- Holds the upper pivot pin of a cabinet door at its right front corner. A lower hinge carries the weight.
- Datum: the pin's axis, seen from above; right is toward the cabinet's side.
- The pin has a 5 mm spigot, 3 mm long, and points down into the door.
- Behind it stands the cabinet's stile, its face 21 mm back. The stile ends 15.2 mm left of the axis. From there on, the face of a cross rail lies 22 mm back.
- Room: 21 mm high, between the door's bush and the fascia; 10 mm to the front and 9 to the right, so nothing shows past the door or the cabinet's side.
- The door weighs about 4.6 kg and swings 220°. It pulls on the pin sideways with 32 N, in whatever direction it stands. At 220° its face meets the cabinet's front corner 21 mm from the axis, so a push of 50 N at the handle, 534 mm out, pries on each of the two pins with 610 N, forward and to the right.
- Steam, splashes, daily cleaning. 300 needed yearly.

All the load lies in a horizontal plane, so a flat plate on edge to the cabinet does the job without a fold. It is laser-cut from 3 mm 304, as thick as the pin's spigot is long, and the pin is welded into a 5.2 mm hole.

The ear is 16 mm wide, with 5.4 mm of metal beside the hole, and its front corners are rounded at 7 mm. It ends 8 mm in front of the axis and 8 mm to the right, inside the door's outline.

The back edge has a 1 mm step. To the right it touches the stile; from 15.7 mm left of the axis it reaches back to the rail. The step clears the stile's edge by 0.5 mm, so it places the plate only roughly; a 0.5 mm feeler in that gap sets it sideways for welding. A strip 6 mm deep runs along the rail to 68 mm from the pin, which gives 52 mm of weld. That is plenty for 32 N, but not for the 610 N at the door's stop: 470 N of it pull forward close to the weld's right end, which alone would see up to 33 N/mm and could bend the rail's 1 mm sheet. So the plate is also welded to the stile, along the 23 mm where they touch. The peak is then 12 N/mm, and lies close to the cabinet's side.

The part in CadQuery (millimetres):

```python
"""Upper hinge."""

import cadquery as cq

PANEL_T = 1
SKIN_T = 1.2
PLATE_T = 3
WIDTH = 610
BODY_HALF = WIDTH / 2 - SKIN_T
BODY_FRONT = 49
STILE = 25
HINGE_X = 294
HINGE_Y = 28
HINGE_EAR_R = 8
HINGE_SPIGOT_D = 5
HINGE_REACH = 68


def hinge_plate(back):
    """An ear round the pin at the origin, on a strip that ends at the given corners."""
    ear, stile = HINGE_EAR_R, BODY_FRONT - HINGE_Y
    return (
        cq.Workplane("XY")
        .polyline([(-HINGE_REACH, stile - 5), (-2.5 * ear, stile - 5), (-ear, -ear), (ear, -ear), *back])
        .close()
        .extrude(PLATE_T)
        .edges("|Z")
        .edges(cq.selectors.NearestToPointSelector((-2.5 * ear, stile - 5, PLATE_T / 2)))
        .fillet(6)
        .edges("|Z")
        .edges("<Y")
        .fillet(ear - 1)
        .faces(">Z")
        .workplane(origin=(0, 0, 0))
        .hole(HINGE_SPIGOT_D + 0.2)
    )


# The back edge is welded to the rail and, right of the step, to the stile
stile, edge = BODY_FRONT - HINGE_Y, BODY_HALF - STILE - HINGE_X - 0.5

result = hinge_plate([(HINGE_EAR_R, stile), (edge, stile), (edge, stile + PANEL_T), (-HINGE_REACH, stile + PANEL_T)])
```
